The sliding stage of a benchtop dispensing robot needs a rolling support at its left side, set down on the flat deck after assembly to take up height errors of about 1 mm either way. A 625 ball bearing (5 x 16 x 5, inner ring 8.5 across) must run under a motor mount whose underside is 22.5 mm above the deck; the mount's vertical left face, 20 wide, has two M4 threads on its centreline, 32 and 48 above the deck, reached only from the left. A beam closes the space 58.5 above the deck, a post comes within 11 of the centreline at the end of travel, a cable chain 10 high runs along the deck 10.5 left of the face, and the bearing carries up to 120 N; 30 are needed a year.

The part has to hang from a vertical face, reach under it, and be adjustable from one side. A flat plate does this: 20 wide, 53.5 high and 8 thick, milled from 6061-T6.

Two upright slots, 4.5 wide, let it move 1.5 mm either way on the M4 screws. At nominal height it spans 2.5 to 56 mm over the deck. Pushed up to the slots' ends, 1.75 mm with the screws' play, it still clears the beam by 0.75 mm, and the bearing always keeps it 2.5 mm off the deck. Its 20 mm width leaves 1 mm to the post.

The bearing's axis lies 8 mm up. A boss 8 across and 1 high touches only the inner ring, so the outer ring turns free of the plate. The M5 thread goes through boss and plate, 9 mm in all.

The load acts 7.5 mm from the plate's middle. At the lower slot, bending and compression give 120 × 7.5 / 165 + 120 / 124 = 6.4 MPa, so stiffness, thread length and the screws' grip matter here, not strength. The slots run along the load, and only friction holds the height: with 2000 N in each M4 screw and a coefficient of 0.15 it is 2 × 2000 × 0.15 = 600 N, five times the load. Boss, slots and thread are cut in one set-up with the seating face.

The model, in FreeCAD:

```python
"""Deck roller bracket. Its bearing runs on the deck and carries the stage's left side; the boss touches only the inner ring.
It slides down on its two slots until the bearing stands on the deck. It lies flat, its inner face at z = 0: y is the height over the deck."""

import FreeCAD as App
import Part
from FreeCAD import Vector

CLEAR = {2.5: 2.9, 3: 3.4, 4: 4.5, 5: 5.5}
BEARINGS = {"623": (3, 10, 4, 5.2), "684": (4, 9, 4, 5.6), "685": (5, 11, 5, 6.9), "625": (5, 16, 5, 8.5)}  # bore, outside, width, inner ring
DECK_ROLLER_W, DECK_ROLLER_T, DECK_ROLLER_Z, DECK_ROLLER_BOSS = 20, 8, (2.5, 56), (8, 1)
DECK_ROLLER_SCREWS, DECK_ROLLER_LIFT = (32, 48), 1.5  # their heights, and how far the slots let the bracket go either way


def slot(y, lift, d, z0, z1):
    """An upright slot for a screw of clearance d, from z0 up to z1."""
    r = d / 2
    low, top = y - lift, y + lift
    wire = Part.Wire([
        Part.LineSegment(Vector(r, low, z0), Vector(r, top, z0)).toShape(),
        Part.Arc(Vector(r, top, z0), Vector(0, top + r, z0), Vector(-r, top, z0)).toShape(),
        Part.LineSegment(Vector(-r, top, z0), Vector(-r, low, z0)).toShape(),
        Part.Arc(Vector(-r, low, z0), Vector(0, low - r, z0), Vector(r, low, z0)).toShape(),
    ])
    return Part.Face(wire).extrude(Vector(0, 0, z1 - z0))


(inside, outside), (across, high) = BEARINGS["625"][:2], DECK_ROLLER_BOSS

plate = Part.makeBox(DECK_ROLLER_W, DECK_ROLLER_Z[1] - DECK_ROLLER_Z[0], DECK_ROLLER_T,
                     Vector(-DECK_ROLLER_W / 2, DECK_ROLLER_Z[0], -DECK_ROLLER_T))
corners = [e for e in plate.Edges if e.BoundBox.ZLength > DECK_ROLLER_T / 2]
plate = plate.makeFillet(3, corners)

boss = Part.makeCylinder(across / 2, high, Vector(0, outside / 2, 0))
part = plate.fuse(boss).removeSplitter()

slots = [slot(z, DECK_ROLLER_LIFT, CLEAR[4], -DECK_ROLLER_T - 1, 1) for z in DECK_ROLLER_SCREWS]
thread = Part.makeCylinder(inside / 2, high + DECK_ROLLER_T + 2, Vector(0, outside / 2, -DECK_ROLLER_T - 1))

result = part.cut(slots + [thread])
Part.show(result)
```
